This piece closes the front of a small servo motor and carries it on the machine. Stations count from the mounting face into the motor; Y is up, and angles run from X.

- Machine: 60 mm square face, recess for a 50 h7 pilot 3 high, M5 screws on a 70 mm circle at 45 degrees.
- Shaft seal 26 x 5, from station -2.
- Ball bearing 28 x 7, from 4.2; a spring plate on the floor behind clamps it and needs it 0.2 proud.
- Brake, 52 across, on that floor: M2.5 screws on a 46 mm circle at 15, 135 and 255 degrees, a 2.5 mm pin at 195.
- Stator housing: joint at 31.5, bore 56, M3 screws at X ±26.5, Y ±16.2. Dust-tight and proof against water jets (IP65).
- Brake connector: seat 31 above the axis, M2.5 screws at stations 17.4 (X 11.7) and 9.8 (X -11.7), contacts entering at 16.1.

The bearing brings 263 N across; torque peaks at 2.5 N m. We need 30,000 a year.

Most of this shape can stay as cast, and 30,000 a year repays a die, so it is an A380 die casting with 0.9 degrees of draft on its outer walls and about 0.6 mm of stock on the faces that are turned.

Bearing seat, brake bore and the 56 mm spigot all open to the rear; seal seat and pilot open to the front. The bearing seat is 6.8 mm deep, which leaves the 7 mm ring 0.2 mm proud. A groove 54.4 mm across in the spigot squeezes a 1 mm O-ring by a fifth.

The corners are relieved with a 5 mm radius, so that M5 heads fit behind the flange on spot-faced seats. The M3 heads sink 3.4 mm into notches in the mounting face, clear of the machine.

Six pockets lighten the front wall. The 5 mm ribs between them lie under the brake's three screws and its pin, where the threads need depth. On top, 1 mm bosses carry the connector, so its gasket cannot be crushed.

CAD program (build123d, mm):

```python
"""Front housing."""

from functools import cache
from math import cos, hypot, radians, sin, tan
from build123d import *

SEAM = 31.5
STOCK = 0.6  # machining stock on the die castings
LEAD_IN = 0.4
FLANGE, FLANGE_THICK, FLANGE_CORNER, FLANGE_BLEND, FLANGE_BEVEL = 60, 5.5, 4.2, 2, 0.4
PILOT_D, PILOT_HIGH, MOUNT_CIRCLE, MOUNT_HOLE = 49.99, 3, 70, 5.5
SPOT_D, SPOT_DEEP = 9.2, 0.2  # flat seats behind the flange for M5 screws to ISO 4762 and washers to ISO 7092
FRONT_DRAFT = 0.9
PLASTIC_DRAFT = 1
RELIEF, RELIEF_R, EDGE_R = 19.6, 5, 2
TIE_X, TIE_Y, NOTCH_WIDE, NOTCH_DEEP = 26.5, 16.2, 6.4, 3.4
SEAL_D, SEAL_WIDE, SEAL_AT, LIP_D = 26, 5, -2, 24
SPIGOT_D, SPIGOT_PLAY, SPIGOT_LONG = 56, 0.03, 3.8
GROOVE_D, GROOVE_AT, GROOVE_WIDE = 54.4, 32.7, 1.4  # stretches an O-ring 54 x 1 and squeezes it 20%
BRAKE_BORE = 52.1
POCKET_IN, POCKET_OUT, POCKET_FLOOR, RIB = 17.5, 24.9, 3, 5
BRAKE_WINDOW, WINDOW_R = (6, 11), 2
FRONT_BEARING, FRONT_BEARING_AT = (15, 28, 7), 4.2  # 6902; the brake is stacked behind it
KEEPER_NIP = 0.2  # the front bearing stands so far above the housing's floor
BONDED_PLAY = 0.02  # for the retaining compound round its outer ring
COLLAR_AT = FRONT_BEARING_AT + FRONT_BEARING[2]
FLOOR = COLLAR_AT - KEEPER_NIP
BRAKE_CIRCLE = 46
FIX_TURN = 15
BRAKE_PIN = (2.5, 8)
BRAKE_PIN_TURN = 195
BRAKE_PIN_SUNK = 4
BRAKE_SOCKET_AT = 13.6
SOCKET_SEAT = 31
SOCKET_PAD = 30
BRAKE_BASE = (18, 34, 4)
BUMP_AT = -6
BUMP_R = 4.5
WAY_PITCH = 5
INSERT_X = 3.8
INSERT_Y = 11.7
PAD_BOSS_D = 5
THREAD = {2.5: (0.45, 2.05, 2.9), 3: (0.5, 2.5, 3.4)}
FIX_TAP = (2.5, 5.5, 6.5)
SOCKET_TAP = (2.5, 4.2, 4.9)


def polar(r, angle):
    return r * cos(radians(angle)), r * sin(radians(angle))


def slope(long, draft):
    return long * tan(radians(draft))


def corners(x, y):
    return [(x, y), (-x, y), (-x, -y), (x, -y)]


def around(d, first, count):
    return [polar(d / 2, first + 360 * k / count) for k in range(count)]


def four_ways(quarter):
    """A whole outline from its first quarter, mirrored about both axes."""
    half = quarter + [(-x, y, r) for x, y, r in reversed(quarter)]
    return half + [(-x, -y, r) for x, y, r in half]


def outline(points, z=0):
    """A polygon through (x, y) or (x, y, corner radius), anticlockwise, at height z."""
    with BuildSketch(Plane.XY.offset(z)) as sketch:
        Polygon(*[p[:2] for p in points], align=None)
        for radius in sorted({p[2] for p in points if len(p) > 2 and p[2]}):
            spots = [p[:2] for p in points if len(p) > 2 and p[2] == radius]
            fillet([v for v in sketch.vertices() if any(hypot(v.X - x, v.Y - y) < 1e-4 for x, y in spots)], radius)
    return sketch.sketch


def oblong(long, wide, radius, z=0, at=(0, 0)):
    return outline([(at[0] + x, at[1] + y, radius) for x, y in corners(long / 2, wide / 2)], z)


def section(points):
    """The half section of a round piece, through (radius, z) or (radius, z, corner radius)."""
    return Plane.XZ * outline(points)


def ring(inside, outside, start, long, edge=0):
    """The half section of a ring, with chamfered edges if asked."""
    a, b, end = inside / 2, outside / 2, start + long
    if not edge:
        return section([(a, start), (b, start), (b, end), (a, end)])
    return section([(a + edge, start), (b - edge, start), (b, start + edge), (b, end - edge),
                    (b - edge, end), (a + edge, end), (a, end - edge), (a, start + edge)])


def drafted(sketch, high, angle=PLASTIC_DRAFT):
    """A sketch extruded, with its sides leaning in by the draft angle."""
    plane = Plane(sketch.face())
    with BuildPart() as prism:
        extrude(sketch, high)
        draft([face for face in prism.faces() if abs(face.normal_at().dot(plane.z_dir)) < 0.5], plane, angle)
    return prism.part


def tapped_hole(d, thread, drilled):
    """A countersunk, tapped blind hole that runs down from z = 0."""
    core = THREAD[d][1] / 2
    with BuildPart() as hole:
        revolve(section([(0, -drilled - slope(core, 20)), (core, -drilled), (core, -thread), (d / 2, -thread),
                         (d / 2, -0.2), (d / 2 + 0.2, 0), (0, 0)]), Axis.Z)
    return hole.part


def pin_hole(d, deep, draft=0.5):
    """A cored hole that narrows downward from z = 0."""
    with BuildPart() as hole:
        revolve(section([(0, -deep), (d / 2 - slope(deep, draft), -deep), (d / 2, 0), (0, 0)]), Axis.Z)
    return hole.part


def cross(half, relief, edge, top=None):
    """The motor's section: a square with four relieved corners. With top, the upper arm ends square at that height."""
    points = four_ways([(half, relief, edge), (relief, relief, RELIEF_R), (relief, half, edge)])
    return [(x, top, 0) if top and y == half else (x, y, r) for x, y, r in points]


def front_half(z):
    return FLANGE / 2 - slope(z, FRONT_DRAFT)


def on_top(z, height):
    """The plane of a connector's seat, in a housing's coordinates: X along the motor, Z up."""
    return Plane(origin=(0, height, z), x_dir=(0, 0, 1), z_dir=(0, 1, 0))


def downward(sketch):
    """A sketch that is symmetric about X, turned over to be extruded downward."""
    return Rot(180, 0, 0) * sketch


SOCKET_SCREWS = [(INSERT_X, INSERT_Y), (-INSERT_X, -INSERT_Y)]
FIXINGS = around(BRAKE_CIRCLE, FIX_TURN, 3)
BRAKE_PIN_SPOT = polar(BRAKE_CIRCLE / 2, BRAKE_PIN_TURN)
MOUNTS = around(MOUNT_CIRCLE, 45, 4)


def brake_base(z=0, inset=0):
    """The brake socket's footprint, with the bump on its front side."""
    long, wide, radius = BRAKE_BASE
    with BuildSketch(Plane.XY.offset(z)) as sketch:
        RectangleRounded(long - 2 * inset, wide - 2 * inset, radius - inset)
        with Locations((BUMP_AT, 0)):
            Circle(BUMP_R - inset)
        fillet([v for v in sketch.vertices() if abs(v.X + long / 2 - inset) < 1e-4 and abs(v.Y) < BUMP_R], 2)
    return sketch.sketch


def brake_window():
    return drafted(on_top(BRAKE_SOCKET_AT + WAY_PITCH / 2, SOCKET_SEAT) * downward(oblong(*BRAKE_WINDOW, WINDOW_R)), 8.5, 3)


def pad_bosses(station, spots, stock=0):
    with BuildPart() as bosses:
        with Locations(*[on_top(station, SOCKET_PAD).location * Location((*spot, 0), (180, 0, 0)) for spot in spots]):
            add(pin_hole(PAD_BOSS_D, SOCKET_SEAT - SOCKET_PAD + stock, 3))
    return bosses.part


def flange_outline(half):
    return four_ways([(half, half - FLANGE_CORNER, 0), (half - FLANGE_CORNER, half, 0)])


def front_pocket():
    """One of the six pockets between the ribs of the front wall, open at its floor's level."""
    with BuildSketch(Plane(origin=(0, 0, FLOOR + STOCK), z_dir=(0, 0, -1), x_dir=(1, 0, 0))) as sketch:
        Circle(POCKET_OUT)
        Circle(POCKET_IN, mode=Mode.SUBTRACT)
        with Locations((RIB / 2 / sin(radians(30)), 0)):
            Polygon((0, 0), polar(FLANGE, -30), polar(FLANGE, 30), align=None, mode=Mode.INTERSECT)
        fillet(sketch.vertices(), 2.2)
    with BuildPart() as pocket:
        add(drafted(sketch.sketch, FLOOR + STOCK - POCKET_FLOOR, 3))
        fillet(pocket.edges().group_by(Axis.Z)[0], 1)
    return pocket.part


@cache
def front_casting():
    """The front housing as it leaves the die."""
    blend_end, half, spigot_end = FLANGE_THICK + FLANGE_BLEND, front_half(-STOCK), SEAM + SPIGOT_LONG + STOCK
    relief = RELIEF + slope(SEAM - blend_end, FRONT_DRAFT)
    with BuildPart() as corner:
        extrude(oblong(20, 20, RELIEF_R, FLANGE_THICK, (relief + 10, relief + 10)), 10)
        fillet(corner.edges().group_by(Axis.Z)[0], FLANGE_BLEND)
    with BuildPart() as casting:
        add(drafted(outline(flange_outline(half), -STOCK), blend_end + STOCK, FRONT_DRAFT))
        with PolarLocations(0, 4):
            add(corner.part, mode=Mode.SUBTRACT)
        loft([outline(cross(front_half(blend_end), relief, 0.3), blend_end),
              outline(cross(front_half(SEAM + STOCK), RELIEF - slope(STOCK, FRONT_DRAFT), EDGE_R), SEAM + STOCK)], ruled=True)
        revolve(section([(0, -PILOT_HIGH - STOCK), (PILOT_D / 2 + 0.4, -PILOT_HIGH - STOCK), (PILOT_D / 2 + STOCK, -STOCK, 0.8),
                         (PILOT_D / 2 + 2, -STOCK), (PILOT_D / 2 + 2, 0), (0, 0)]), Axis.Z)
        revolve(section([(0, SEAM), (SPIGOT_D / 2 + STOCK, SEAM), (SPIGOT_D / 2 + 0.35, spigot_end), (0, spigot_end)]), Axis.Z)
        add(drafted(on_top(BRAKE_SOCKET_AT, SOCKET_PAD - 1.5) * brake_base(), 1.5, 3))
        add(pad_bosses(BRAKE_SOCKET_AT, SOCKET_SCREWS))
        # Cores: brake room and bearing seat from the rear, seal seat from the front
        revolve(section([(0, -PILOT_HIGH - STOCK), (SEAL_D / 2 - 0.3, -PILOT_HIGH - STOCK), (SEAL_D / 2 - 0.75, 2.5), (LIP_D / 2 - 0.5, 2.5),
                         (LIP_D / 2 - 0.3, FRONT_BEARING_AT + 0.5), (FRONT_BEARING[1] / 2 - 0.75, FRONT_BEARING_AT + 0.5),
                         (FRONT_BEARING[1] / 2 - 0.3, FLOOR + STOCK), (BRAKE_BORE / 2 - 1.05, FLOOR + STOCK),
                         (BRAKE_BORE / 2 - 0.25, spigot_end), (0, spigot_end)]), Axis.Z, mode=Mode.SUBTRACT)
        with PolarLocations(0, 6, start_angle=FIX_TURN + 30):
            add(front_pocket(), mode=Mode.SUBTRACT)
        add(brake_window(), mode=Mode.SUBTRACT)
    return casting.part


SPIGOT_END, SPIGOT_R, FRONT_SEAT_R = SEAM + SPIGOT_LONG, (SPIGOT_D - SPIGOT_PLAY) / 2, (FRONT_BEARING[1] + BONDED_PLAY) / 2
FRONT_BORE = [(BRAKE_BORE / 2 + LEAD_IN, SPIGOT_END), (BRAKE_BORE / 2, SPIGOT_END - LEAD_IN), (BRAKE_BORE / 2, FLOOR),
              (FRONT_SEAT_R + LEAD_IN, FLOOR), (FRONT_SEAT_R, FLOOR - LEAD_IN), (FRONT_SEAT_R, FRONT_BEARING_AT),
              (LIP_D / 2, FRONT_BEARING_AT), (LIP_D / 2, SEAL_AT + SEAL_WIDE)]
SEAL_BORE = [(SEAL_D / 2 + 0.3, -PILOT_HIGH), (SEAL_D / 2, 0.6 - PILOT_HIGH), (SEAL_D / 2, SEAL_AT + SEAL_WIDE), (LIP_D / 2, SEAL_AT + SEAL_WIDE)]
PILOT = [(PILOT_D / 2 - 0.5, -PILOT_HIGH), (PILOT_D / 2, 0.5 - PILOT_HIGH), (PILOT_D / 2, 0)]
SPIGOT = [(SPIGOT_R - 0.3, SPIGOT_END), (SPIGOT_R, SPIGOT_END - 0.5), (SPIGOT_R, SEAM)]

far, near = SPIGOT_END + 2, -PILOT_HIGH - 2
with BuildPart() as housing:
    add(front_casting())
    revolve(section([(0, near), (FLANGE, near), (FLANGE, 0), *PILOT[::-1], *SEAL_BORE, *FRONT_BORE[-2::-1], *SPIGOT,
                     (FLANGE, SEAM), (FLANGE, far), (0, far)]), Axis.Z, mode=Mode.SUBTRACT)
    revolve(ring(GROOVE_D, FLANGE, GROOVE_AT, GROOVE_WIDE), Axis.Z, mode=Mode.SUBTRACT)
    chamfer(housing.faces().filter_by(Plane.XY).filter_by(lambda face: abs(face.center().Z) < 0.01)[0].outer_wire().edges(), FLANGE_BEVEL)
    with Locations(*[(x, y, FLANGE_THICK + FLANGE_BLEND) for x, y in MOUNTS]):
        CounterBoreHole(MOUNT_HOLE / 2, SPOT_D / 2, FLANGE_BLEND + SPOT_DEEP, FLANGE_THICK + FLANGE_BLEND)
    with BuildSketch():
        with Locations(*corners(TIE_X + NOTCH_WIDE / 2, TIE_Y)):
            SlotCenterToCenter(NOTCH_WIDE, NOTCH_WIDE)
    extrude(amount=NOTCH_DEEP, mode=Mode.SUBTRACT)
    with BuildSketch():
        with Locations(*corners(TIE_X, TIE_Y)):
            Circle(THREAD[3][2] / 2)
    extrude(amount=SEAM, mode=Mode.SUBTRACT)
    with Locations(*[(x, y, FLOOR) for x, y in FIXINGS]):
        add(tapped_hole(*FIX_TAP), mode=Mode.SUBTRACT)
    with Locations((*BRAKE_PIN_SPOT, FLOOR)):
        CounterSinkHole(BRAKE_PIN[0] / 2, BRAKE_PIN[0] / 2 + 0.3, BRAKE_PIN_SUNK, 90)
    with Locations(*[on_top(BRAKE_SOCKET_AT, SOCKET_SEAT).location * Pos(spot) for spot in SOCKET_SCREWS]):
        add(tapped_hole(*SOCKET_TAP), mode=Mode.SUBTRACT)

result = housing.part
```
